We need a handle for the scrap drawers of a laser cutter, for one or two people in thick gloves.

It goes between two upright steel plates, 10 mm thick, whose inner faces are 956 mm apart. Its axis is level, 450 mm above the floor and 65 mm in front of the bed's side panel. The plates' edges are 22 mm from the axis.

A full drawer rolls at about 55 N. The hardest case is somebody lifting the front of an empty drawer by the handle: 450 N, perhaps all in the middle. 240 a year.

Two people need room for four hands, so the handle is a bar over the full 956 mm between the plates. Round steel tube, 25 mm in diameter with a 2.5 mm wall, fills a gloved hand and leaves 52 mm to the panel for the knuckles.

It is sawn square from stock S235 tube and welded to the plates, which cover its ends completely. There is nothing to bend and no cap to fit.

The lift sets the wall. With 450 N in the middle and the ends taken as hinged, the moment is 450 x 956 / 4 = 108 N m. The tube's modulus is 906 mm3, so it sees 119 MPa, about half of its yield. The welded ends lower that further.

CAD program (CadQuery, mm):

```python
"""Drawer handle. Its axis runs along y, z is up, and the origin lies on the axis, midway between the plates."""

import cadquery as cq

CART_HALF = 488
CART_CHEEK = 10
HANDLE = 25

half = CART_HALF - CART_CHEEK

result = cq.Workplane("XZ").circle(HANDLE / 2).circle((HANDLE - 5) / 2).extrude(half, both=True)
```
